- Keeps a robot's battery down in its bay, also when the robot is turned over to change it.
- The battery is 56 × 69 × 20 mm, weighs 0.16 kg and rests on the floor plane, which is the datum.
- Two posts, 10 mm across, stand 84 mm apart, one beyond each end of the battery's 69 mm length. Their tops are 26.6 mm above the floor and have M3 threads.
- A foam pad, 60 × 14 × 10 mm, goes between, and must be squeezed to 6.6 mm.
- The battery's plug stands up from 15 mm beside the centre line. Leads cross above 35 mm.
- Five a year.

This is a beam on two posts, and it only has to be stiff enough to keep the foam squeezed. A bar 16 mm wide and 5 mm thick bends about 0.4 mm for each 10 N in the middle of its 84 mm span, taking PETG at 2,000 MPa. The foam is squeezed by 3.4 mm, so it can spare that.

The underside is flat from post to post. The posts' height then sets the squeeze, with no step to get wrong. At 16 mm the bar covers the 14 mm pad and stays 7 mm clear of the plug.

Its ends are round about the two 3.5 mm screw holes. It is printed flat in PETG, so that it bends along its layers and not across them.

The model, in FreeCAD:

```python
"""Battery clamp. z = 0 is its underside, on the posts' tops, 26.6 mm above the floor."""

import FreeCAD as App
import Part
from FreeCAD import Vector

M3_HOLE = 3.5
CLAMP_W = 16
CLAMP_T = 5
CLAMP_Y = 42

r = CLAMP_W / 2
outline = Part.Wire([
    Part.LineSegment(Vector(r, -CLAMP_Y, 0), Vector(r, CLAMP_Y, 0)).toShape(),
    Part.Arc(Vector(r, CLAMP_Y, 0), Vector(0, CLAMP_Y + r, 0), Vector(-r, CLAMP_Y, 0)).toShape(),
    Part.LineSegment(Vector(-r, CLAMP_Y, 0), Vector(-r, -CLAMP_Y, 0)).toShape(),
    Part.Arc(Vector(-r, -CLAMP_Y, 0), Vector(0, -CLAMP_Y - r, 0), Vector(r, -CLAMP_Y, 0)).toShape(),
])
clamp = Part.Face(outline).extrude(Vector(0, 0, CLAMP_T))

for y in (-CLAMP_Y, CLAMP_Y):
    clamp = clamp.cut(Part.makeCylinder(M3_HOLE / 2, CLAMP_T, Vector(0, y, 0)))

result = clamp
Part.show(result)
```
